Two parallel ears under a steel deck take the rod end of a tilt cylinder. Design the ear. From the pin's axis, the deck's underside is 161 mm up, and the head's front wall is 139 mm forward. The pin is 35 mm in diameter; the ears' inner faces are 40 mm apart. The rod end is 34 mm wide for the first 52 mm from the pin, then swells to a 58 mm sleeve, too thick to pass between the ears. The rod starts out pointing rearward, 3 degrees above parallel to the deck, and swings down through 137 degrees until it points down and forward. Each ear takes up to 38 kN when the rod pulls and 51 kN when it pushes. Both pin holes must line up. Make 120 a year for a dusty welding shop.

What shapes this ear is the sleeve: it begins 52 mm from the pin, and the ear must stay inside that wherever the rod swings. The eye therefore has a 40 mm radius, and the rear edge rises straight from it, 40 mm behind the pin, to a knee 60 mm up. That leaves about 10 mm to the sleeve. Above the knee the plate spreads to 255 mm along the deck, for a long weld.

It is laser-cut from 20 mm S355. Across the eye, 51 kN on (80 - 35) x 20 mm² is 57 MPa. At the knee the plate is 115 mm wide: 51 kN x 60 mm / 44,500 mm³ = 69 MPa.

The front end of the root stops 12 mm short of the front wall. Both ears are reamed through together once they are welded to the deck, so the pin holes line up. A hole cut at its finished 35 mm would leave the reamer nothing to cut, so the laser cuts it at 33 mm. Once the ears are welded, both holes are bored in line to 34.6 mm, which leaves the reamer 0.4 mm.

CAD program (build123d, mm):

```python
"""Crank ear, in side view: x runs rearward, y up to the deck, z through the plate.

The origin is the axis on which the head tilts; the pin's axis is at CRANK_PIN, the deck's underside at y = DECK_Z.
"""

import math
from build123d import *

PLATE_T = 20  # thickness of the ear, and of the deck
CRANK_PIN, CRANK_R = (-208, -95), 40
CRANK_ROOT, CRANK_KNEE_Z, CRANK_TOE = (-335, -80), -35, 15
PIN_D, PIN_STOCK = 35, 2  # finished hole, and what the laser leaves in it for boring and reaming
HEAD_TOP = 86


def polar(r, angle, about=(0, 0)):
    return about[0] + r * math.cos(math.radians(angle)), about[1] + r * math.sin(math.radians(angle))


def tangent(point, centre, r, hand):
    """Where a line from point touches a circle; hand 1 is counter-clockwise from the point."""
    bearing = math.degrees(math.atan2(point[1] - centre[1], point[0] - centre[0]))
    return polar(r, bearing + hand * math.degrees(math.acos(r / math.dist(point, centre))), centre)


DECK_Z = HEAD_TOP - PLATE_T


def ear(first, last, centre, r, hole, t=PLATE_T, root=()):
    """A plate that runs from first, clockwise round a bored eye, to last, and back along root."""
    with BuildPart() as plate:
        with BuildSketch():
            Polygon(first, tangent(first, centre, r, -1), centre, tangent(last, centre, r, 1), last, *root, align=None)
            with Locations(centre):
                Circle(r)
                Circle(hole / 2, mode=Mode.SUBTRACT)
        extrude(amount=t, dir=(0, 0, 1))
    return plate.part


knee = (CRANK_PIN[0] + CRANK_R, CRANK_KNEE_Z)  # leaves room for the rod eye's sleeve

result = ear(knee, (CRANK_ROOT[0], DECK_Z), CRANK_PIN, CRANK_R, PIN_D - PIN_STOCK, root=[(CRANK_ROOT[1], DECK_Z), (CRANK_ROOT[1], DECK_Z - CRANK_TOE)])
```
